Upright of a wafer robot's lift. Datum: foot, centre line, front face.

- Stands on a 15 mm carriage plate. Two ribs, 12 thick and 420 high, back it at 88 to each side.
- Front: two guide rails, 23 wide and 382 long, at 65 to each side, centred 291 up, with M6 screws at 180 pitch. They must be parallel.
- Ball screw on the centre line, 22 in front of the face. Its bearing blocks sit at heights 83 and 499, 24 high, with M6 screws at 26 to each side.
- Rubber stops with M12 studs, 73 to the left, at 86 and 496.
- Drive: a pulley on the screw, its rim 62 across from 42 to 59 up, its hub 44 across from there to 68. Its belt runs back to a motor behind the column, on a plate that lies from 69 to 79 up.
- Worst load: the motor's 3000 N peak, between screw bearing and stop.
- Clean room; 12 a year.

The parallel rails come first. I mill both seats in one set-up, 2 mm deep and 23.5 wide. Each rail is pushed against the inner shoulder, and the spare half millimetre lies outside it.

The plate is 6061, 190 wide and 15 thick, and 511 high, so it ends level with the upper bearing block. The peak thrust acts 29.5 mm from the plate's middle, which makes 88 N m. Even counted as 13 thick throughout, less the screw holes, it sees under 25 MPa.

The pulley reaches 9 mm behind the front face, and the belt must pass through. An opening 72 wide and 70 high, left open at the foot, gives both 5 mm at each side. At 68 high it would give nothing above the pulley: the hub's top would be level with the opening's upper edge, and its radius of 22 just reaches the front face, so it could rub there. The height of 70 leaves 2 mm over the hub and still ends 1 mm below the bearing block. The motor's plate is screwed on behind, at 74 up. The higher opening takes 1 mm off the lower edge of its seat in the middle, but leaves the seat whole at the screws, 48 to each side.

Screws into the ribs are sunk in the face, beside the rail seats. Two M6 threads in the foot take screws from below. Plate needs no tooling, and anodising keeps it from shedding particles.

The model, in build123d:

```python
"""Column."""

import math
from build123d import *

def both(half, about=0):
    """The two places that lie half to each side."""
    return (about - half, about + half)


def grid(us, vs):
    return [(u, v) for u in us for v in vs]


def shifted(points, du=0, dv=0):
    return [(u + du, v + dv) for u, v in points]


def row(first, pitch, count):
    return [first + pitch * k for k in range(count)]


PITCH = {3: 0.5, 4: 0.7, 5: 0.8, 6: 1, 8: 1.25, 10: 1.5, 12: 1.75, 16: 2, 20: 2.5}
CLEAR = {3: 3.4, 4: 4.5, 5: 5.5, 6: 6.6, 8: 9, 10: 11, 12: 13.5, 16: 18}
TAP_RUNOUT = 2  # pitches of drilled hole under a blind thread
TUBE = 50
BASE_Z = 100
BASE_TOP = BASE_Z + TUBE
SKIM = 1  # milled off the top of the frame's tubes, under the robot
BED_Z = BASE_TOP - SKIM
MOTOR_PLATE_T = 10
RAIL_Y = both(65)
RAIL_PITCH = 180
BLOCK_L, BLOCK_H, BLOCK_HOLES = 84, 40, grid(both(17.5), both(17.5))
RAIL_W, RAIL_SEAT, RAIL_ROOM = 23, 2, 0.5  # both rails of a slide lie in seats that are milled in one set-up
RAIL_SEAT_Y = both(RAIL_Y[1] + RAIL_ROOM / 2)  # each rail is pushed against the inner shoulder as it is screwed down; the room lies outside it
SLIDE_H = BLOCK_H - RAIL_SEAT
SCREW_END = 30
SUPPORT_L = 24
SUPPORT_HOLES = both(26)
BUFFER_D = 26
BUFFER_Y = 73
BUFFER_SCREW = 12
SLAB = 15  # the robot's plates
CARRIAGE_Z = BED_Z + SLAB + SLIDE_H
LIFT = 300
LIFT_MIDDLE = 508
LIFT_BLOCKS = (0,)
COLUMN_Y, COLUMN_W, COLUMN_MIDDLE = 110, 190, LIFT_MIDDLE - CARRIAGE_Z - SLAB
GUSSET_X = both(88)
GUSSET_SCREW_Z = (45, 380)
COLUMN_FOOT_SCREWS = grid(both(62), [COLUMN_Y + SLAB / 2])
LIFT_MOTOR_SCREW_X = both(48)
CENTRE = [(0, 0)]


def raised(sketch, span, axis="Z", mode=Mode.ADD):
    low, high = sorted(span)
    plane = {"X": Plane.YZ.offset(low), "Y": Plane.XZ.offset(-high), "Z": Plane.XY.offset(low)}[axis]
    extrude(plane * sketch, high - low, dir=plane.z_dir, mode=mode)


def block(u, v, span, axis="Z", r=0, at=CENTRE, mode=Mode.ADD):
    with BuildSketch(mode=Mode.PRIVATE) as outline:
        with Locations(*shifted(at, sum(u) / 2, sum(v) / 2)):
            if r:
                RectangleRounded(abs(u[1] - u[0]), abs(v[1] - v[0]), r)
            else:
                Rectangle(abs(u[1] - u[0]), abs(v[1] - v[0]))
    raised(outline.sketch, span, axis, mode)


def window(u, v, span, axis="Z", r=0, at=CENTRE):
    block(u, v, span, axis, r, at, Mode.SUBTRACT)


def boss(d, span, at=CENTRE, axis="Z", mode=Mode.ADD):
    with BuildSketch(mode=Mode.PRIVATE) as outline:
        with Locations(*at):
            Circle(d / 2)
    raised(outline.sketch, span, axis, mode)


def holes(d, span, at=CENTRE, axis="Z"):
    boss(d, span, at, axis, Mode.SUBTRACT)


def tapped(d, span, at=CENTRE, axis="Z", pitch=None):
    """Blind threads from span[0] to span[1], with the tap drill's hole under them."""
    (mouth, floor), pitch = span, pitch or PITCH[d]
    holes(d, span, at, axis)
    holes(tap_drill(d, pitch), (floor, floor + math.copysign(TAP_RUNOUT * pitch, floor - mouth)), at, axis)


def tap_drill(d, pitch):
    return math.ceil(round(10 * (d - pitch), 3)) / 10


PIECES = {}
ALUMINIUM = ("aluminium 6061-T6", "anodised aluminium")


def listed(maker, entry, name=None):
    maker.piece = name or maker.__name__.removeprefix("make_").replace("_", " ").capitalize()
    PIECES[maker.piece] = entry
    return maker


def made(stock, **more):
    return lambda maker: listed(maker, {"folder": maker.__name__.removeprefix("make_"), "material": stock[0], "finish": stock[1], **more})


class Slide:
    """Two rails, a ball screw and two buffers for a stroke, with the places of the blocks on the carriage."""
    def __init__(self, stroke, blocks):
        self.stroke, self.blocks = stroke, blocks

    @property
    def reach(self):
        return self.stroke / 2 + self.blocks[-1] + BLOCK_L / 2

    @property
    def rail_holes(self):
        count = int((2 * self.reach - 20) // RAIL_PITCH)
        return row(-count * RAIL_PITCH / 2, RAIL_PITCH, count + 1)

    @property
    def seat(self):
        """The length, width and corner radius of a rail's seat."""
        return 2 * (self.reach + 4), RAIL_W + RAIL_ROOM, 4.5

    @property
    def buffers(self):
        return grid(both(self.reach + BUFFER_D / 2), [BUFFER_Y])

    @property
    def supports(self):
        return both(self.reach + 4 + SUPPORT_L / 2)

    @property
    def screw_tip(self):
        return self.supports[0] - SUPPORT_L / 2 - SCREW_END

    @property
    def taps(self):
        return grid(self.rail_holes, RAIL_Y) + grid(self.supports, SUPPORT_HOLES)

    @property
    def block_screws(self):
        return [place for x, y in grid(self.blocks, RAIL_Y) for place in shifted(BLOCK_HOLES, x, y)]


LIFT_SLIDE = Slide(LIFT, LIFT_BLOCKS)
LIFT_PULLEY_Z = LIFT_MIDDLE + LIFT_SLIDE.screw_tip + SCREW_END - 3 - CARRIAGE_Z - SLAB  # its top, over the carriage
LIFT_MOTOR_SCREWS = grid(LIFT_MOTOR_SCREW_X, [LIFT_PULLEY_Z + 1 + MOTOR_PLATE_T / 2])


def upright(points):
    """A slide's places, with its X turned up."""
    return [(-v, u) for u, v in points]


@made(ALUMINIUM)
def make_column():
    """Stands on z = 0; the lift's rails lie on its face at y = 0."""
    middle, (length, width, corner) = COLUMN_MIDDLE, LIFT_SLIDE.seat
    with BuildPart() as column:
        block(both(COLUMN_W / 2), (0, middle + LIFT_SLIDE.supports[1] + SUPPORT_L / 2), (0, SLAB), "Y")
        window(both(36), (-10, LIFT_PULLEY_Z + 2), (0, SLAB), "Y", r=7)  # clears the top of the pulley's hub, which reaches the front face
        window(both(width / 2), both(length / 2), (0, RAIL_SEAT), "Y", corner, grid(RAIL_SEAT_Y, [middle]))
        holes(6, (0, SLAB), shifted(upright(LIFT_SLIDE.taps), 0, middle), "Y")
        holes(BUFFER_SCREW, (0, SLAB), shifted(upright(LIFT_SLIDE.buffers), 0, middle), "Y")
        holes(CLEAR[6], (0, SLAB), grid(GUSSET_X, GUSSET_SCREW_Z), "Y")
        holes(11, (0, 6.5), grid(GUSSET_X, GUSSET_SCREW_Z), "Y")
        holes(CLEAR[5], (0, SLAB), LIFT_MOTOR_SCREWS, "Y")
        tapped(6, (0, 18), shifted(COLUMN_FOOT_SCREWS, 0, -COLUMN_Y))
    return column.part


result = make_column()
```
